Design the lower half of a trolling motor's steering head. Datum: the column's axis crosses the steering tube's axis; x runs forward along the tube, z up.

- Column: 30 mm across, top at z = -20, crossed along x by an M6 bolt at z = -29.
- Tube: 20 mm, turning under two caps at x = 67 and 128, each held by 4.2 mm screws at y = ±16.5. It leaves at x = 158.
- Switch: 22 x 40 x 40 mm, centred on the tube's axis at x = -34. It may take torque only.
- A lug on the tube, 10 mm wide and reaching 19 mm from the tube's axis, at x = -18 to -22.4, must stop after 210 degrees.
- Twin leads leave downward at x = 83 through a bushing for a 15.9 mm hole in a 2.5 mm panel.
- Four 4.4 mm wires run from the switch down the column's 24 mm bore.
- The upper half is screwed on from below.

A hand 528 mm out pushes 150 N down or 100 N sideways. Rain gets in. Yearly need: 30,000.

One moulding can hold all these seats, so I use PP-GF30 with walls of about 3 mm. It doesn't mind water.

The sideways push is the hard case: 100 N x 0.528 m = 53 N m, carried by the cross bolt. Two pads on the column's socket, about 41 mm across their flats, give the bolt 32 mm² a side. The pressure is 1,500 N/32 mm² = 47 MPa, against the 50 I allow, so this is the joint's limit. Flutes core out the pads below the bolt, where no load needs them. The socket is bored to 30.2 mm after moulding, because the head would rock on a drafted bore.

For the downward push, the tube lies in cradles under both caps. Two lengthwise ribs join the screw towers, so that they work together.

The switch floats with 0.4 mm a side between ribs and takes only torque. Two stops catch the lug. A lip laps inside the upper half to shed spray, and three drains in the floor let out nearly all that still enters. Each runs up through a rib's foot, to drain the wells on both sides, and is 5 mm across, so it reaches about 1 mm past both faces of its rib. At 3 mm the two aft ones would be blind, since the draft thickens their ribs' feet to 3.1 mm, and water would stand behind the socket; the front one would break out by only 0.06 mm a side.

The part in FreeCAD (millimetres):

```python
"""Head base."""

import math
import FreeCAD as App
import Part
from FreeCAD import Vector

DRAFT = 0.6
CROSS_HOLE = 9
HEAD = [(-74, 6, -19, -17, -15), (-72, 15, -21.5, -16.5, -10), (-68, 24, -25, -15.5, -1), (-61, 33, -28.5, -14, 14),
        (-52, 40, -31.5, -12, 28), (-39, 46, -35, -9, 33.5), (-21, 51, -38.5, -5.5, 35.5), (0, 54, -41, -2, 35.5),
        (22, 54, -42, 0.5, 33), (44, 50, -41, 2.5, 28.5), (65, 42, -37.5, 3.5, 24), (86, 34.5, -32, 4.5, 21),
        (108, 29.5, -27.5, 5, 19.5), (133, 26, -24, 5, 18), (160, 23.5, -22, 5, 17.5)]
BELLY = [(-22, -65, 72, 47), (-44, -48, 58, 39)]  # z, aft end, fore end, half width
FUNNEL = [(-34, -40, 65, 38), (-59, -35, 51, 32), (-78, -28.5, 36, 26.5), (-94, -22.5, 23, 22.5)]
WALL, RIB_T, MOUTH_X, MOUTH_D = 3, 2, 158, 23.5
SKIRT_T, LIP_T, LAP_H, LAP_PLAY, LAP_END = 1.3, 1.25, 2.2, 0.2, 149  # the cover's skirt laps over the base's lip
SWITCH_RIB_Y, DRAIN_D, DRAIN_H = 14, 5, 11
DRAINS = [(22.5, 0), (-14, -SWITCH_RIB_Y), (-14, SWITCH_RIB_Y)]  # through the ribs' feet, and wider than these, so that each drains the wells on both sides
SOCKET_D, SOCKET_BORE, SOCKET_FLOOR, SOCKET_SLOT = 36.5, 30.2, -20, 6.2
SOCKET_FLATS, SOCKET_PAD_W, FLAT_DROP = 41, 14, 6.5  # two pads carry the cross bolt: across their flats, wide, and how far below it the flats are measured
FLUTE_X, FLUTE_W, FLUTE_TOP = 17.5, 7, -40  # they core out the pads from the socket's bore
WIRE_WAY, BRIDGE_X = (18, 24, 7), 13  # beside the wires' way the socket's floor bridges the bolt's slots
BOLT_WAY_END = 69.5
BOLT_WAY_DROP = 5.3
COVER_SCREWS = [(x, side * y) for x, y in ((110, 21.3), (-53, 14)) for side in (-1, 1)]
PILLAR_D, PILLAR_TOP, PILLAR_SEAT = 10.4, 5.1, 1.1
SADDLES = (67, 128)
SADDLE_Y = 16.5
SADDLE_BORE = 20.2
CRADLE_T = 2.8
TOWER_D, TOWER_PILOT, TOWER_DEPTH, GIRDER_X = 8.4, 3.4, 17, 40  # two girders run through the saddles' towers
HEEL_X, HEEL_T = -14.5, 2.6  # the tiller's end runs between the column's socket and a rib of the cover
SWITCH_X = -34
SWITCH_L = 22
SWITCH_W = 40
SWITCH_FLOAT = 0.4
SPEED_STEP, REVERSE, FORWARD = 30, 2, 5
RELIEF_X, RELIEF_Z, RELIEF_D, RELIEF_PANEL = 83, -28.5, 15.9, 2.5
LEAD_D = 6
TILLER_AFT = -18
LUG_T, LUG_W, LUG_R, LUG_SWING = 4.4, 10, 19, (REVERSE + FORWARD) * SPEED_STEP / 2  # the coupler's lug ends the twist both ways


def slope(degrees):
    return math.tan(math.radians(degrees))


def upright(x, y):
    return Vector(x, y, 0), Vector(1, 0, 0), Vector(0, 0, 1)


def lengthwise(y, z):
    return Vector(0, y, z), Vector(0, 0, 1), Vector(1, 0, 0)


def turned(axis, points):
    """A revolved feature; points are (diameter, place along the axis)."""
    origin, across, along = axis
    corners = [origin + across * (d / 2) + along * at for d, at in points]
    return Part.Face(Part.makePolygon(corners + corners[:1])).revolve(origin, along, 360)


def boss(axis, d, start, end, draft=0):
    """A round feature that is d across at its start and narrows by the draft."""
    return turned(axis, [(0, start), (d, start), (d - 2 * abs(end - start) * slope(draft), end), (0, end)])


def slab(z, u, v, depth, draft=0):
    """A rectangular feature between u[0] and u[1], v[0] and v[1] at the height z, that narrows by the draft."""
    length, width, inset = abs(u[1] - u[0]), abs(v[1] - v[0]), abs(depth) * slope(draft)
    wedge = Part.makeWedge(-length / 2, 0, -width / 2, inset - width / 2, inset - length / 2,
                           length / 2, abs(depth), width / 2, width / 2 - inset, length / 2 - inset)
    wedge.rotate(Vector(0, 0, 0), Vector(1, 0, 0), math.copysign(90, depth))
    wedge.translate(Vector(sum(u) / 2, sum(v) / 2, z))
    return wedge


def beyond(point, lean=0):
    """All that lies past a plane."""
    block = Part.makeBox(50, 400, 400, Vector(0, -200, -200))
    block.rotate(Vector(0, 0, 0), Vector(0, 1, 0), -lean)
    block.translate(point)
    return block


def spline(points):
    curve = Part.BSplineCurve()
    curve.interpolate(points)
    return curve.toShape()


def bezier(points):
    curve = Part.BezierCurve()
    curve.setPoles(points)
    return curve.toShape()


def strip(curves, pull):
    """The area between two splines, extruded."""
    curves = [[Vector(*point) for point in curve] for curve in curves]
    first, second = [spline(curve) for curve in curves]
    start, end = [Part.makeLine(curves[0][at], curves[1][at]) for at in (0, -1)]
    outline = Part.Wire([first, end, second, start])
    return Part.Face(outline).extrude(Vector(*pull))


def rounded(length, width, radius, z):
    """The outline of a rectangle with round corners."""
    u, v = length / 2 - radius, width / 2 - radius
    arcs = [Part.makeCircle(radius, Vector(x, y, z), Vector(0, 0, 1), angle, angle + 90)
            for x, y, angle in ((u, v, 0), (-u, v, 90), (-u, -v, 180), (u, -v, 270))]
    edges = []
    for k, arc in enumerate(arcs):
        edges += [Part.makeLine(arcs[k - 1].Vertexes[-1].Point, arc.Vertexes[0].Point), arc]
    return Part.Wire(edges)


def head_rows(wall):
    """The head's rows and smooth ones halfway between them; with a wall, those of the room inside."""
    padded = [[2 * u - v for u, v in zip(*HEAD[:2])], *HEAD, [2 * u - v for u, v in zip(*HEAD[:-3:-1])]]
    halfway = [[(9 * (b + c) - a - d) / 16 for a, b, c, d in zip(*padded[k:k + 4])] for k in range(len(HEAD) - 1)]
    for x, half, bottom, seam, top in sorted([*map(list, HEAD), *halfway]):
        full = min(1, math.sqrt((x - HEAD[0][0]) / 28))  # the wall lies along x at the tail and across it further on
        inset = wall * (1.1 * full + 0.05)
        yield x + 1.15 * wall * (1 - full**2), half - inset, bottom + inset, seam, top - inset


def head_half(side, wall=0):
    """The cover's (1) or the base's (-1) body, with a crease between flank and crown; with a wall, its room."""
    sections = []
    for x, half, bottom, seam, top in head_rows(wall):
        seam -= side * bool(wall)
        height, crown = (top - seam, 0.12) if side > 0 else (bottom - seam, 0.08)
        at = lambda y, z: Vector(x, y * half, seam + z * height)
        flanks = [bezier([at(s, 0), at(0.96 * s, 0.55), at(0.75 * s, 1 - crown)]) for s in (-1, 1)]
        sections.append(Part.Wire([
            Part.makeLine(at(1, 0), at(-1, 0)),
            flanks[0],
            bezier([at(-0.75, 1 - crown), at(0, 1 + crown), at(0.75, 1 - crown)]),
            flanks[1],
        ]))
    end = Vector(MOUTH_X - wall, 0, HEAD[-1][3])
    return Part.makeLoft(sections, True, False, False, 8).cut(beyond(end, side))


def head_lap(walls, low, high, end):
    """The head's outline as it lies inside the first wall, less that inside a second, between two heights above the seam."""
    rows = list(head_rows(0))
    outer, inner = [
        strip([[(x, side * half, -30) for x, half, *_ in head_rows(wall)] for side in (-1, 1)], (0, 0, 60))
        for wall in walls
    ]
    edges = [[(x, -60, seam + lift) for x, _, _, seam, _ in rows] for lift in (low, high)]
    band = strip(edges, (0, 120, 0))
    return outer.cut(inner).common(band).cut(beyond(Vector(end, 0, 0)))


def head_mouth(side):
    """Where the tiller leaves the cover (1) or the base (-1), in which it is a slot."""
    mouth = boss(lengthwise(0, 0), MOUTH_D, MOUTH_X - 5, MOUTH_X + 5)
    if side < 0:
        mouth = mouth.fuse(slab(0, (MOUTH_X - 5, MOUTH_X + 5), (-MOUTH_D / 2, MOUTH_D / 2), 13, -1))
    return mouth


def oval_stack(rows, wall):
    sections = []
    for k, (z, aft, fore, half) in enumerate(rows):
        lift = wall * (k == len(rows) - 1)
        oval = Part.Ellipse(Vector((aft + fore) / 2, 0, z + lift),
                            (fore - aft) / 2 - 1.2 * wall + 0.55 * lift, half - 1.1 * wall + 0.3 * lift - 0.01)
        sections.append(Part.Wire([oval.toShape()]))
    stack = Part.makeLoft(sections, True, False, False, 8)
    if not wall:
        bottom = min(stack.Faces, key=lambda face: face.CenterOfMass.z)
        stack = stack.makeFillet(3, bottom.Edges)
    return stack


def head_base_parts():
    """The base's outer body, its room less all that stands in it, and what is cored or bored from outside."""
    low, switch, floor, bolt = FUNNEL[-1][0] - 1, SWITCH_W / 2 + SWITCH_FLOAT, SOCKET_FLOOR + WALL, SOCKET_FLOOR - CROSS_HOLE

    body = head_half(-1).fuse(oval_stack(BELLY, 0)).fuse(oval_stack(FUNNEL, 0))
    body = body.fuse(head_lap((SKIRT_T + LAP_PLAY, SKIRT_T + LAP_PLAY + LIP_T), -1, LAP_H, LAP_END))
    for x, y in COVER_SCREWS[2:]:  # the rear screws' pillars rise past the seam
        body = body.fuse(boss(upright(x, y), PILLAR_D, PILLAR_TOP, -14, -DRAFT))

    ribs = Part.makeCompound([  # switch cradle
        slab(-13, (SWITCH_X - 18, -10), (y - RIB_T / 2 + 0.2, y + RIB_T / 2 - 0.2), low + 13, -DRAFT)
        for y in (-SWITCH_RIB_Y, SWITCH_RIB_Y)
    ])
    for side in (-1, 1):
        lug = Part.makeBox(LUG_T, LUG_W, 2 * LUG_R, Vector(TILLER_AFT - LUG_T, -LUG_W / 2, 0))
        lug.rotate(Vector(0, 0, 0), Vector(1, 0, 0), -side * LUG_SWING)
        ribs = ribs.fuse(slab(-10, (SWITCH_X - 7, SWITCH_X - 7 + RIB_T), (side * SWITCH_RIB_Y, side * 50), -40, -DRAFT))
        ribs = ribs.fuse(slab(-8, (TILLER_AFT - 3.8, TILLER_AFT - 1), (side * 12.5, side * LUG_R), low + 8, -DRAFT))  # stops for the coupler's lug
        ribs = ribs.cut(lug)
    ribs = ribs.cut(slab(-switch, (SWITCH_X - SWITCH_L / 2 - 0.1, SWITCH_X + SWITCH_L / 2 + 0.1), (-switch, switch), 20, -DRAFT))
    ribs = ribs.fuse(boss(upright(0, 0), SOCKET_D, floor, low, -DRAFT))
    pad = SOCKET_FLATS / 2 - (floor - bolt + FLAT_DROP) * slope(DRAFT)
    ribs = ribs.fuse(slab(floor, (-pad, pad), (-SOCKET_PAD_W / 2, SOCKET_PAD_W / 2), low - floor, -DRAFT))  # pads for the cross bolt
    for side in (-1, 1):  # gussets from the socket to the funnel
        ribs = ribs.fuse(slab(-42, (-RIB_T / 2, RIB_T / 2), (side * 17, side * 45), low + 42, -DRAFT))
    ribs = ribs.fuse(slab(-42, (17, 60), (-RIB_T / 2, RIB_T / 2), low + 42, -DRAFT))
    ribs = ribs.fuse(slab(-6, (HEEL_X - HEEL_T / 2, HEEL_X + HEEL_T / 2), (-7.5, 7.5), floor + 5, -DRAFT))
    ribs = ribs.cut(boss(lengthwise(0, 0), SADDLE_BORE, HEEL_X - 3, HEEL_X + 3))
    for side in (-1, 1):  # the cross bolt's slots
        ribs = ribs.cut(slab(bolt, (side * BRIDGE_X, side * (pad + 1)), (-SOCKET_SLOT / 2, SOCKET_SLOT / 2), -bolt, -DRAFT))
    ribs = ribs.cut(boss(lengthwise(0, bolt), SOCKET_SLOT, -pad - 1, pad + 1))
    length, width, radius = WIRE_WAY
    flare = (WALL + 1) * slope(DRAFT)
    wire_way = Part.makeLoft([
        rounded(length, width, radius, SOCKET_FLOOR - 1),
        rounded(length + 2 * flare, width + 2 * flare, radius + flare, floor),
    ], True, True)
    ribs = ribs.cut(wire_way)
    for x in SADDLES:  # tiller cradles
        ribs = ribs.fuse(slab(0, (x - CRADLE_T / 2, x + CRADLE_T / 2), (-SADDLE_Y, SADDLE_Y), -45, -DRAFT))
        ribs = ribs.cut(boss(lengthwise(0, 0), SADDLE_BORE, x - 3, x + 3))
    ribs = ribs.fuse(slab(0, (MOUTH_X - 5.5 - CRADLE_T, MOUTH_X - 5.5), (-25, 25), -25, -DRAFT))  # the bearing ring's inner seat
    ribs = ribs.cut(boss(lengthwise(0, 0), MOUTH_D, MOUTH_X - 10, MOUTH_X))
    for y in (-SADDLE_Y, SADDLE_Y):
        ribs = ribs.fuse(slab(-0.5, (GIRDER_X, SADDLES[1]), (y - RIB_T / 2, y + RIB_T / 2), low, -DRAFT))
        ribs = ribs.fuse(turned(upright(SADDLES[0], y), [(0, 0), (TOWER_D, 0), (TOWER_D + 0.3, 4 - TOWER_DEPTH), (10, -TOWER_DEPTH), (10.6, -45), (0, -45)]))
        ribs = ribs.fuse(boss(upright(SADDLES[1], y), TOWER_D, 0, -30, -DRAFT))
        for x in SADDLES:
            ribs = ribs.cut(boss(upright(x, y), TOWER_PILOT, 0, -TOWER_DEPTH - 1, DRAFT))
    for x, y in COVER_SCREWS:
        ribs = ribs.fuse(boss(upright(x, y), PILLAR_D, PILLAR_TOP, -45, -DRAFT))
    ribs = ribs.fuse(boss(upright(RELIEF_X, 0), RELIEF_D + 9, RELIEF_Z + RELIEF_PANEL, -45, -1))

    room = head_half(-1, WALL).fuse(oval_stack(BELLY, WALL)).fuse(oval_stack(FUNNEL, WALL))
    room = room.cut(ribs.removeSplitter()).fuse(head_mouth(-1))
    room = room.fuse(slab(bolt - BOLT_WAY_DROP, (SADDLES[0] - 5, BOLT_WAY_END), (-LEAD_D - 0.2, LEAD_D + 0.2), -bolt, -DRAFT))  # the leads' and the cross bolt's way aft

    cored = boss(upright(0, 0), SOCKET_BORE, low, SOCKET_FLOOR)  # on a drafted socket the head would rock
    cored = cored.fuse(slab(FLUTE_TOP, (-FLUTE_X, FLUTE_X), (-FLUTE_W / 2, FLUTE_W / 2), low - FLUTE_TOP, -DRAFT))
    for x, y in COVER_SCREWS:
        cored = cored.fuse(boss(upright(x, y), 7, PILLAR_SEAT, -50, -DRAFT))
        cored = cored.fuse(boss(upright(x, y), 3.8, PILLAR_TOP, PILLAR_SEAT, -DRAFT))
    for y in (-SADDLE_Y, SADDLE_Y):
        cored = cored.fuse(boss(upright(SADDLES[0], y), 5.5, -TOWER_DEPTH - 1, -50, -DRAFT))
    for x, y in DRAINS:
        cored = cored.fuse(boss(upright(x, y), DRAIN_D, low + DRAIN_H, low, -DRAFT))
    cored = cored.fuse(boss(upright(RELIEF_X, 0), RELIEF_D + 4, RELIEF_Z, -50, -1))
    cored = cored.fuse(boss(upright(RELIEF_X, 0), RELIEF_D, RELIEF_Z, RELIEF_Z + RELIEF_PANEL))
    return body, room, cored


body, room, cored = head_base_parts()
result = body.cut(room).cut(cored)
Part.show(result)
```
